Design the round bolt that locks the top or bottom edge of a gun cabinet's door. A flat bar in the door pushes and pulls it. Distances are from the outer face of the door's end, inward unless stated.
- The end sheet is 3 mm thick and has a 22.8 mm hole. A second guide with the same hole stands from 30 to 36 mm.
- The frame begins 4 mm outside the end face; its slot is 25 x 27 mm. Locked, the bolt must reach at least 15 mm into the frame. Unlocked, it must be clear of it.
- Stroke: 25 mm.
- Bar: 20 x 6 mm, with an 8.4 mm hole 12.5 mm from its end. Its outer face lies 1 mm to the front of the bolt's axis. Locked, its end is 39 mm in.
- The bar pushes with up to 0.7 kN if the bolt meets the frame.
- 4,000 a year. The tip is visible and touched.

The holes set the diameter at 22 mm, with 0.8 mm of play. For the length I add up the locked position: 26 mm outside the door, of which 22 mm is in the frame, and 64 mm inside, which makes 90 mm. Drawn in by 25 mm, the bolt still stands 1 mm proud and clears the frame by 3 mm.

The inner 25 mm is milled to a flat 1 mm off the axis, leaving 10 mm of steel for an M8 thread. The bar lies on this flat almost in line with the bolt, and its end thrusts against the step. So the 0.7 kN goes through solid steel and not through the screw. Locked, the step stays 3 mm short of the inner guide, so the inner guide always holds the full round.

A 3 mm chamfer at the tip finds the slot. I turn the bolt from free-cutting steel 11SMnPb30 and chrome plate it.

The part in FreeCAD (millimetres):

```python
"""End bolt. Its bar is screwed on the flat, and thrusts against the step.

z = 0 is the bolt's inner end, 64 mm inside the door's end face when locked, and z runs outward to the tip.
y runs from the bolt's axis to the rear; BOLT_Y and BAR_Y count from the door's front face.
"""

import FreeCAD as App
import Part
from FreeCAD import Vector

BOLT_D = 22
BOLT_Y = 30
BOLT_TIP = 3
END_BOLT_L = 90
END_BOLT_FLAT = 25
BAR_Y = 29

flat = Part.makeBox(2 * BOLT_D, BOLT_D, END_BOLT_FLAT, Vector(-BOLT_D, BAR_Y - BOLT_Y, 0))
hole = Part.makeCylinder(8 / 2, 2 * BOLT_D, Vector(0, -BOLT_D, END_BOLT_FLAT / 2), Vector(0, 1, 0))

shank = Part.makeCylinder(BOLT_D / 2, END_BOLT_L - BOLT_TIP)
tip = Part.makeCone(BOLT_D / 2, BOLT_D / 2 - BOLT_TIP, BOLT_TIP, Vector(0, 0, END_BOLT_L - BOLT_TIP))
bolt = shank.fuse(tip).cut(flat).cut(hole)

result = bolt
Part.show(result)
```
